A 6.5 t drum turns on four wheels. The front pair holds it lengthwise; this wheel carries the rear rim, which must stay free to shift.

- Rim: S355 steel, radius 950, 40 wide, ground. The wheel's axle lies 1,075 from the drum's axis.
- The rim may wander up to 2.5 mm either way from the wheel's middle, but must never run off.
- Bearings: two, 60 × 110 × 28, on a fixed axle. Their facing sides are 14 apart, centred on the wheel.
- Room between the cheek plates: 84.
- Load: 19.5 kN, at up to 8 rpm, in both directions. This is a quarter of the drum's weight, divided by cos 35°, as the wheels stand 35° to either side of the drum's lowest point.
- Grease, indoor dust, long life without truing.
- 600 a year.

The axle's distance fixes the tread radius at 125. Contact is steel on steel: 19.5 kN over 40 mm, with an effective radius of 110, gives about 403 MPa. The S355 rim takes that. The wheel's tread meets the same load nearly eight times per turn of the drum, so it is made of 42CrMo4 with a hardened tread.

The tread is 46 wide, which leaves the rim 3 mm each side. Flanges 15 high and 12 thick only catch it if it strays further. At 70 overall, the wheel clears each cheek by 7.

The outer rings turn with the wheel, so they are pressed in: the seats are 109.95 for a 110 ring. A land 14 wide between the seats sets the bearings apart. The blank is turned, and after hardening the tread is ground together with the seats so that they run true.

CAD program (FreeCAD, mm):

```python
"""Support wheel."""

import FreeCAD as App
import Part
from FreeCAD import Vector

TRACK_T = 39.4
WHEEL_R = 125
WHEEL_FLANGE_R = 140
WHEEL_W = 70
WHEEL_TREADS = {"Guide wheel": TRACK_T + 0.2, "Support wheel": 46}  # the front pair locates the drum, and the rear rim floats
BEARING_D = 110
BEARING_SEAT_D = BEARING_D - 0.05
SPACER_T = 7


def turned(profile):
    """Revolves a list of (radius, z) about z."""
    points = [Vector(r, 0, z) for r, z in profile]
    face = Part.Face(Part.makePolygon([*points, points[0]]))
    return face.revolve(Vector(0, 0, 0), Vector(0, 0, 1), 360)


piece = "Support wheel"

seat, half, tread = BEARING_SEAT_D / 2, WHEEL_W / 2, WHEEL_TREADS[piece] / 2
side = [(WHEEL_R, tread), (WHEEL_FLANGE_R, tread), (WHEEL_FLANGE_R, half - 1), (WHEEL_FLANGE_R - 1, half), (seat + 1, half), (seat, half - 1), (seat, SPACER_T), (seat - 5, SPACER_T)]

result = turned([*side, *((r, -z) for r, z in side[::-1])])
Part.show(result)
```
